- Needed: 1,800 a year, six for each portable fire monitor.
- Four of them are the pivots on which folding legs swing by hand. The other two only hold the same gap where there is no leg.
- Each stands between a cast aluminium wing above (yield 165 MPa) and a steel plate below. At the four pivots the plate has a recess, 32 × 0.8, for a disc spring that lies round the piece.
- An M10 screw comes up through an 11 mm hole in the plate, passes through the piece and threads into the wing.
- The leg's heel is 9.53 thick with a 16.3 hole. It must still turn when the screw is tight.
- The screw clamps with 12 kN, to resist legs that pry wing and plate apart.
- Outdoors, wet, muddy, seldom greased.

The screw has to be fully tight while the leg stays free, so the bush is there to take the clamp load while the leg turns round it. I make it 10.03 long, which leaves the 9.53 heel 0.5 of play.

The outside is 16, for 0.3 clearance in the leg's hole, enough to turn with some grit in it. The bore is 10.5 for the M10 screw. Both outer edges have a 0.3 chamfer, so the face on the wing runs from 10.5 to 15.4, about 100 mm². At 12 kN that is 120 MPa, below the aluminium's 165. With 14 outside it would be about 220, and the bush would sink in.

One length for all six falls short at the four pivots: the bush ends 0.8 above the recess's floor, and a tight screw would pinch the heel. Those four need a 0.8 shim.

Stainless 304 won't rust fast to the leg. It is a plain lathe job: turn, drill, part off.

The model, in build123d:

```python
"""Pivot bush."""

from build123d import *

LEG_T = 9.53
LEG_PLAY = 0.5
BUSH_R = 8


def outline(*corners, plane=Plane.XY):
    """A face through corners (u, v); (u, v, c) is chamfered, (u, v, 0, r) rounded."""
    with BuildSketch() as sketch:
        with BuildLine():
            Polyline(list(dict.fromkeys(c[:2] for c in corners)), close=True)
        make_face()
        for u, v, *edge in corners:
            if edge:
                corner = sketch.vertices().sort_by_distance((u, v, 0))[0]
                chamfer(corner, edge[0]) if edge[0] else fillet(corner, edge[1])
    face = sketch.face()
    return plane * (face if face.normal_at().Z > 0 else -face)


def half_section(*corners):
    """The half section (radius, z) of a round piece."""
    return outline(*corners, plane=Plane.XZ)


with BuildPart() as part:
    revolve(half_section((5.25, 0), (BUSH_R, 0, 0.3), (BUSH_R, LEG_T + LEG_PLAY, 0.3), (5.25, LEG_T + LEG_PLAY)), Axis.Z)

result = part.part
```
